This piece turns endlessly about a sewer camera's long axis and holds the panning head between its two arms. With z forward from the point where both axes cross, it runs in two 12 mm bearings at z −83 to −77 and −57 to −51, then seals in a 24.2 mm housing mouth up to −46.5; behind the bearings it carries a clutch wheel of 9 mm bore and an M8 × 0.75 nut, and a slip ring's 5 mm rotor with its wires enters there. The head is 29 mm wide and 59.8 across; its pivots run in 12 mm bushes, 3.5 deep, one in each arm. An 8 mm pan motor, 31 long, lies crosswise at z −36, its gears beyond x 21, and lamps sit on the tips at z 17. Everything stays within 60 mm diameter, under water, with 300 N sideways at z 30. We build 150 yearly.

Spindle and arms must run true to each other, so I make them in one piece from 6061-T6 bar. Spindle and 60 mm round are turned together; the arms are then milled while the gap is still solid, so they don't spring away. Anodising protects the outside.

The knock acts 84 mm ahead of the front bearing. On a 12 mm spindle with a 5 mm bore that gives 300 × 84 / 164 = 154 MPa, against about 276 at yield. The bore carries the wires, and a cross slot at its end drives the slip ring's rotor.

The gap is 30 mm wide and starts at z −30.5, which clears the head by 0.5 mm a side and 0.6 behind. Flats at x ±20.6 take sealed covers: gears lie under one, wires in a pocket under the other. The pan motor lies in the solid root between the arms. The rotating O-ring's groove is 21.6 mm across, which squeezes a 1.5 mm cord by only 13% and keeps friction low.

The part in build123d (millimetres):

```python
"""Fork. Turns endlessly on its hollow spindle. The +x arm holds the pan gears, the -x arm the wires."""

import math
from build123d import *

X, Y, Z = Vector(1, 0, 0), Vector(0, 1, 0), Vector(0, 0, 1)
CUT = Mode.SUBTRACT
SIDES = (1, -1)
PRESS = 0.03
PIN_PRESS = 0.02
SEAT_PRESS = 0.008
LEAD_IN = 0.4
DRILL_POINT = 140
RAMP, SMALL_RAMP = (0.5, 1.5), (0.3, 1)  # a seal or a press fit starts up a ramp, so high and so long
PITCH = {1.6: 0.35, 2: 0.4, 2.5: 0.45, 3: 0.5, 4: 0.7, 5: 0.8, 6: 1, 8: 1.25, 12: 1.75}  # ISO 261
PAN_Y = -135
FILL_THREAD = 6
FILL_HEAD = (9, 3)
FILL_REACH = 6.5
FLANGE_Y = -68
NECK_MOUTH = 24.2
ROLL_BEARING, ROLL_BEARING_ZS, ROLL_RING = (12, 15.8, 24, 6), (-16, 10), (21, 1.5)  # 6901, which bear 350 N across the camera's tip
ROLL_RING_ROOT, PAN_RING_SEAT = 21.6, 9.7  # turning seals are squeezed 13% only
FINE_MODULE = 0.5
PAN_TEETH = 46
ROLL_HUB = 14.5
ROLL_SEAT = 9
PAN_MOTOR = (8, 28, 5, 2.6)
CAMERA_R, FORK_Z, FORK_ROOT, FORK_GAP, FORK_EDGE = 30, (-46, 17), -30.5, 15, 1
FORK_AHEAD = FLANGE_Y - PAN_Y
SPINDLE_THREAD = 8
SPINDLE_END = -93
SPINDLE_BORE = 5
SPINDLE_MOUTH, LUG_SLOT = (5.4, 4.5), (2.5, 1.3)  # the slip ring's rotor floats in them and is only driven
SPINDLE_RELIEF, SPINDLE_SEAT_END = (-89.3, -88), ROLL_BEARING_ZS[0] + 0.2 - FORK_AHEAD
COVER_SEAT = 20.6
COVER_SPAN = (-43, 14.5)
FORK_SCREWS = [(s * 15.5, z) for s in SIDES for z in (10, -36.5)]
FORK_DIMPLE, FORK_DIMPLE_ANGLE, FORK_DIMPLE_Z = (1.5, 1.5), -51, 4
POCKET_Y, POCKET_Z, POCKET_FLOOR, POCKET_CORNER = 12.5, (-41.5, 12.5), 17, 2.5
PAN_JOURNAL = 8
PAN_BUSH = (12, 3.5)
PAN_BOSS = 15
PAN_RING = (8, 1)
PAN_STOP = (2.5, 6)
PAN_STOP_R = 9.5
PAN_IDLER_Z = -FINE_MODULE * PAN_TEETH
PAN_MOTOR_AT = (7.5, -36)
IDLER_DOWEL = (3, 8)
PAN_PLATE, PAN_PLATE_CORNER, PAN_PLATE_SCREW = ((-4.5, 12.2), (-40.7, -31.3)), 3, (-1.5, -37.5)
LAMP_WAY_Y, LAMP_WAY_D, TIP_WAY_X = -9.5, 2.8, 18
CAMERA_VALVE = (-10, 23, -38)
TIP_SCREWS = [(18.7, s * 18) for s in SIDES]
FORK_CLIP = (-4, -17)
FORK_CLIP_BOSS = 7


def both(half):
    return -half, half


def length(span):
    return span[-1] - span[-2]


def polar(radius, angle):
    return radius * math.cos(math.radians(angle)), radius * math.sin(math.radians(angle))


def facing(at, way, x=None):
    """The place at a point whose z axis points along way."""
    return Location(Plane(origin=at, x_dir=x, z_dir=way))


def outline(corners):
    """A closed outline. A third number rounds that corner, or bevels it if it is negative."""
    face = Face(Wire.make_polygon([c[:2] for c in corners]))
    for u, v, size in (c for c in corners if len(c) > 2 and c[2]):
        corner = [min(face.vertices(), key=lambda p: math.hypot(p.X - u, p.Y - v))]
        face = face.fillet_2d(size, corner) if size > 0 else face.chamfer_2d(-size, -size, corner)
    return Sketch([face if face.normal_at().Z > 0 else -face])


def oblong(u, v, corner=0):
    return outline([(u[0], v[0], corner), (u[1], v[0], corner), (u[1], v[1], corner), (u[0], v[1], corner)])


def disc(d, at=(0, 0)):
    return Sketch([Face(Wire.make_circle(d / 2, Plane(origin=(*at, 0))))])


def pad(sketch, span, along=Z, mode=Mode.ADD):
    """Extrudes a sketch over a span. It is drawn in (y, z) along X, in (x, z) along Y and in (x, y) along Z."""
    plane = Plane.YZ if along == X else Plane.XZ if along == Y else Plane.XY
    extrude(Pos(along * min(span)) * (plane * sketch), abs(length(span)), dir=along, mode=mode)


def turn(corners, place=Location(), mode=Mode.ADD):
    """Revolves an outline of (radius, z) about the z axis of a place."""
    revolve(place * (Plane.XZ * outline(corners)), Axis.Z.located(place), mode=mode)


def steps(*rounds, edge=LEAD_IN):
    """The corners of turned steps, one after the other, with a lead-in at both ends."""
    corners = [(d / 2, z) for d, *span in rounds for z in span]
    return [(*corners[0], -edge), *corners[1:-1], (*corners[-1], -edge)]


def ramped(d, start, end, ramp=RAMP):
    """A step that begins with a ramp; in a bore, the ramp's height is negative."""
    return (d - 2 * ramp[0], start), (d, start + ramp[1], end)


def shaft(*rounds, edge=LEAD_IN, place=Location(), mode=Mode.ADD):
    turn([(0, rounds[0][1]), *steps(*rounds, edge=edge), (0, rounds[-1][2])], place, mode)


def drill(points, way, *stages, point=False, sink=0, angle=DRILL_POINT):
    """Holes that start at the points and run along way. A stage is (diameter, depth); sink is a 90 degree countersink's diameter."""
    corners, top = [(0, 0)], 0
    for d, depth in stages:
        corners += [(d / 2, top), (d / 2, depth)]
        top = depth
    if sink:
        corners[1:2] = [(sink / 2, 0), (stages[0][0] / 2, (sink - stages[0][0]) / 2)]
    corners.append((0, top + point * d / 2 / math.tan(math.radians(angle / 2))))
    tool = Solid.revolve(Plane.XZ * outline(corners).face(), 360, Axis.Z)
    add([facing(p, way) * tool for p in points], mode=CUT)


def tap(points, way, d, depth):
    """Blind tapped holes, with the core hole running on under the thread."""
    drill(points, way, (d, depth), (d - PITCH[d], depth + 1.6 * PITCH[d]), point=True)


def ring_groove(ring, z):
    """The step that is the groove for an O-ring (bore, cord) on a shaft."""
    return ring[0], z - 0.7 * ring[1], z + 0.7 * ring[1]


FORK_DIMPLE_WAY = Vector(polar(1, FORK_DIMPLE_ANGLE))

rear, tip = FORK_Z
shoulder, nut, land = ROLL_BEARING_ZS[1] + ROLL_BEARING[3] - FORK_AHEAD, SPINDLE_RELIEF[1], NECK_MOUTH - 0.2
groove = ring_groove((ROLL_RING_ROOT, ROLL_RING[1]), (rear + shoulder) / 2)
motor_y, motor_z = PAN_MOTOR_AT
with BuildPart() as part:
    turn([(0, rear), (CAMERA_R, rear, -FORK_EDGE), (CAMERA_R, tip), (0, tip)])
    shaft((SPINDLE_THREAD, SPINDLE_END, SPINDLE_RELIEF[0]), (SPINDLE_THREAD - 1, *SPINDLE_RELIEF), (ROLL_SEAT - PRESS, nut, SPINDLE_SEAT_END),
          *ramped(ROLL_BEARING[0] + SEAT_PRESS, SPINDLE_SEAT_END, shoulder, SMALL_RAMP), (ROLL_HUB, shoulder, shoulder + 0.5),
          (land, shoulder + 0.5, groove[1]), groove, (land, groove[2], rear + 1))
    pad(oblong(both(SPINDLE_THREAD), both(LUG_SLOT[0] / 2)), (SPINDLE_END, SPINDLE_END + LUG_SLOT[1]), mode=CUT)
    pad(oblong(both(FORK_GAP), both(CAMERA_R)), (FORK_ROOT, tip), mode=CUT)
    for s in SIDES:
        seat, inward = s * COVER_SEAT, -s * X
        pad(oblong(both(CAMERA_R), COVER_SPAN), (seat, s * 2 * CAMERA_R), X, CUT)
        pocket = oblong(both(POCKET_Y), POCKET_Z, POCKET_CORNER) - disc(PAN_BOSS) - disc(FORK_CLIP_BOSS, FORK_CLIP)
        if s > 0:
            pocket = oblong((-POCKET_Y, -PAN_BOSS / 2), POCKET_Z, POCKET_CORNER - 0.1)
        pad(pocket, (s * POCKET_FLOOR, seat), X, CUT)
        drill([(seat, 0, 0)], inward, PAN_BUSH, (PAN_RING_SEAT, PAN_BUSH[1] + 1.3 * PAN_RING[1]), (PAN_JOURNAL + 0.5, COVER_SEAT), sink=PAN_BUSH[0] + 0.6)
        drill([(seat, y, z) for y, z in FORK_SCREWS if z > 0], inward, (2, COVER_SEAT - FORK_GAP))
        tap([(seat, y, z) for y, z in FORK_SCREWS if z < 0], inward, 2, 5.5)
        tap([(s * x, y, tip) for x, y in TIP_SCREWS], -Z, 1.6, 3.8)
        drill([(s * TIP_WAY_X, s * LAMP_WAY_Y, tip)], -Z, (LAMP_WAY_D, tip - POCKET_Z[1] + 1), point=True)
    tap([(-COVER_SEAT, *FORK_CLIP)], X, 2, 3.7)
    drill([FORK_DIMPLE_WAY * CAMERA_R + Z * FORK_DIMPLE_Z], -FORK_DIMPLE_WAY, FORK_DIMPLE, point=True)
    drill([(COVER_SEAT, 0, PAN_IDLER_Z)], -X, (IDLER_DOWEL[0] - PIN_PRESS, 4.4), point=True)
    drill([(COVER_SEAT, 0, -PAN_STOP_R)], -X, (PAN_STOP[0] - PIN_PRESS, COVER_SEAT - FORK_GAP))
    pad(oblong(*PAN_PLATE, PAN_PLATE_CORNER), (COVER_SEAT - PAN_MOTOR[3], COVER_SEAT), X, CUT)
    tap([(COVER_SEAT - PAN_MOTOR[3], *PAN_PLATE_SCREW)], -X, 2, 4.5)
    drill([(-POCKET_FLOOR, motor_y, motor_z)], X, (PAN_MOTOR[0] + 0.2, POCKET_FLOOR + COVER_SEAT))
    drill([(-POCKET_FLOOR, 0, motor_z)], X, (SPINDLE_BORE + 0.5, POCKET_FLOOR + 3), point=True)
    drill([(-POCKET_FLOOR, LAMP_WAY_Y, motor_z)], X, (LAMP_WAY_D, 2 * POCKET_FLOOR))
    for stage in (SPINDLE_MOUTH, (SPINDLE_BORE, motor_z - SPINDLE_END)):
        drill([(0, 0, SPINDLE_END)], Z, stage, point=True)
    drill([CAMERA_VALVE], Y, (FILL_HEAD[0] + 1, CAMERA_R))
    drill([CAMERA_VALVE], -Y, (FILL_THREAD, FILL_REACH + 1.5), (FILL_THREAD - PITCH[FILL_THREAD], CAMERA_VALVE[1] - motor_y))

result = part.part
```
